- Carries a stepper motor's magnetic rotor and delivers 2.3 N m to a belt pulley or coupling.
- Datum: the mounting face, distances backward unless stated.
- Output: 8 mm h7, reaching 21 mm forward, with a set-screw flat 15 mm long and 0.5 deep.
- Two ball bearings, bore 8 mm and width 7, lie at 0.5 to 7.5 mm and 65.5 to 72.5 mm. Their inner rings need firm stops.
- Rotor core: 49 mm long, front end at 12.3 mm. Its four steel cups have 10.475 to 10.52 mm bores with a flat 4.7 mm from the axis, which sets their angle. They are pushed on from the rear.
- Magnets in the core work along the axis; their flux must not leak through this part.
- The rotor is ground on its bearing journals to 0.01 mm run-out.
- Belt pull: 90 N, 20 mm forward. 100,000 a year.

Flux leakage rules out ordinary steel, so the shaft is non-magnetic stainless 303, which also turns freely. Belt pull acts 24 mm ahead of the front bearing's centre. Bending there is 90 × 24 / 50.3 = 43 MPa, well within this steel's strength.

Diameters step up from the rear: an 8.005 mm journal, a 10.46 mm pilot, then a straight knurl of 10.56 mm over its crests. The cups slide over the pilot and always bite on the knurl, even at their largest bore of 10.52 mm. A flat 4.7 mm from the axis clocks them. They stop against a 12 mm collar, 4.8 mm long, whose other side stops the front bearing. The pilot's end stops the rear bearing, so turned shoulders alone set the 58 mm between the bearings.

The output end is drawn at 7.99 mm, slightly under the journal, so the front bearing passes over it easily. It is not always free: h7 allows the end up to 8 mm and the bearing's bore may be 7.992 mm, so the tightest pair, 0.008 mm over, needs a light push on the inner ring. Centre holes in both ends hold the shaft while its journals are ground.

The part in FreeCAD (millimetres):

```python
"""Shaft. From the rear end: journal, pilot and knurled seat for the cups, collar, journal, output end; a centre hole in each end.
z runs forward from the shaft's rear end; the mounting face is at z = 72.5. Sizes named _Y run forward from the motor's rear face."""

from math import radians, tan
import FreeCAD as App
import Part
from FreeCAD import Vector

SHEET, STATOR_SHEETS = 0.5, 108
REAR_CAP, FRONT_CAP = 12, 10
CUP_SHEETS, CUP_BORE, KEY_FLAT = 21, 10.5, 4.7  # the flat in the cups and on their seat, from the axis
MAGNET_T = 3.5
BEARING_BORE = 8
BEARING_W = 7
JOURNAL_D, OUTPUT_D = BEARING_BORE + 0.005, BEARING_BORE - 0.01  # k5, h7
CORE_D, KNURL_D = CUP_BORE - 0.04, CUP_BORE + 0.06  # the seat as turned, a slip fit; over the crests of its knurl
SHAFT_OUT, FLAT_L, FLAT_DEPTH = 21, 15, 0.5
BEARING_SPAN, COLLAR_D, COLLAR_L = 58, 12, 4.8  # both bearings stop on turned shoulders, whatever the cups' height
SHAFT_CHAMFER, LEAD_IN, CENTRE_D = 0.5, 0.3, 2.5
SEAT_H = 9.5
STACK = STATOR_SHEETS * SHEET
LENGTH = REAR_CAP + STACK + FRONT_CAP
CUP = CUP_SHEETS * SHEET
CORE = 4 * CUP + 2 * MAGNET_T
FRONT_BEARING_Y = REAR_CAP + STACK + SEAT_H - BEARING_W
REAR_BEARING_Y = FRONT_BEARING_Y - BEARING_SPAN - BEARING_W
CORE_Y = FRONT_BEARING_Y - COLLAR_L - CORE
SHAFT_L = LENGTH + SHAFT_OUT - REAR_BEARING_Y
CORE_Z = CORE_Y - REAR_BEARING_Y  # along the shaft, from its rear end
COLLAR_Z = CORE_Z + CORE
OUTPUT_Z = FRONT_BEARING_Y + BEARING_W - REAR_BEARING_Y
CENTRE_H = CENTRE_D / 2 / tan(radians(30))

# The straight knurl is drawn as a plain round over its crests; the cups shear them into its grooves
journal, pilot, knurl, collar, end = JOURNAL_D / 2, CORE_D / 2, KNURL_D / 2, COLLAR_D / 2, OUTPUT_D / 2
points = [(0, CENTRE_H), (CENTRE_D / 2, 0), (journal - SHAFT_CHAMFER, 0), (journal, SHAFT_CHAMFER),
          (journal, BEARING_W), (pilot - LEAD_IN, BEARING_W), (pilot, BEARING_W + LEAD_IN),
          (pilot, CORE_Z - SHAFT_CHAMFER), (knurl, CORE_Z), (knurl, COLLAR_Z),
          (collar, COLLAR_Z), (collar, COLLAR_Z + COLLAR_L), (journal, COLLAR_Z + COLLAR_L),
          (journal, OUTPUT_Z), (end, OUTPUT_Z + SHAFT_CHAMFER), (end, SHAFT_L - SHAFT_CHAMFER),
          (end - SHAFT_CHAMFER, SHAFT_L), (CENTRE_D / 2, SHAFT_L), (0, SHAFT_L - CENTRE_H)]
profile = Part.Face(Part.makePolygon([Vector(r, 0, z) for r, z in points + points[:1]]))
shaft = profile.revolve(Vector(0, 0, 0), Vector(0, 0, 1), 360)

# flat for the coupling's set screw
shaft = shaft.cut(Part.makeBox(OUTPUT_D, 2 * FLAT_DEPTH, FLAT_L,
                               Vector(-end, -end - FLAT_DEPTH, SHAFT_L - FLAT_L)))
# flat that clocks the cups
shaft = shaft.cut(Part.makeBox(COLLAR_D, COLLAR_D, COLLAR_Z,
                               Vector(-collar, -KEY_FLAT - COLLAR_D, 0)))

result = shaft
Part.show(result)
```
